- Task: hold the outer end of a steel pivot pin in the side wall of a prosthetic shin. Two such pins carry a hydraulic damper.
- Datum: the shin's mid-plane, distances outward along the pin.
- Wall: glass-filled nylon from 23 to 26 mm, with a 14.4 mm hole and an 18 mm spot face at 26 mm.
- Pin: M10 x 1 male thread from 20.3 to 25.7 mm, then a relief groove; its head seats at 27.2 mm. Its inner end runs in a metal post centred 10.8 mm out.
- The damper's leg ends at 20 mm and swings.
- The post and its twin set the pin's line; the hole in the wall may be slightly off it.
- Load: 3.8 kN on the pin at 16.7 mm, of which about 1.7 kN reaches this part, across the pin.
- Sweat and damp. 3,000 a year.

Nylon can't hold a fine thread that is loaded sideways and undone for service, so a metal insert takes it. Phosphor bronze takes the side load and doesn't rust; nickel plating keeps sweat off it. It is turned, tapped M10 x 1 and parted from bar.

The body is 13.9 mm in diameter in the 14.4 mm hole. That leaves 0.25 mm all round for adhesive, so the insert can be bonded in line with the post and not with the hole.

A flange of 17 mm, 1.2 mm thick, rests on the spot face. It sets the depth and gives the pin's head a metal seat at 27.2 mm. The body reaches in to 20.2 mm, just clear of the damper's leg, which gives 7 mm of thread; the pin engages 5.4 mm of it.

The wall sees about 1,700 / (14 x 3) = 40 MPa, high for repeated load on nylon, so this joint belongs in the endurance test.

CAD program (CadQuery, mm):

```python
"""Pivot insert."""

import cadquery as cq

EDGE = 0.3  # lead-in of small pieces
BOND = 0.1  # off the body's diameter; the 14.4 mm hole gives the rest of the glue's room
PIVOT_SEAT = 26
PIVOT_THREAD, PIVOT_INSERT_D, PIVOT_FLANGE, PIVOT_FLANGE_T, PIVOT_INSIDE = 10, 14, 17, 1.2, 20.2

result = (
    cq.Workplane("XY", origin=(0, 0, PIVOT_INSIDE))
    .circle((PIVOT_INSERT_D - BOND) / 2)
    .extrude(PIVOT_SEAT - PIVOT_INSIDE)
    .faces("<Z")
    .edges()
    .chamfer(EDGE)
    .faces(">Z")
    .workplane()
    .circle(PIVOT_FLANGE / 2)
    .extrude(PIVOT_FLANGE_T)
    .faces(">Z")
    .workplane()
    .hole(PIVOT_THREAD)
)
```
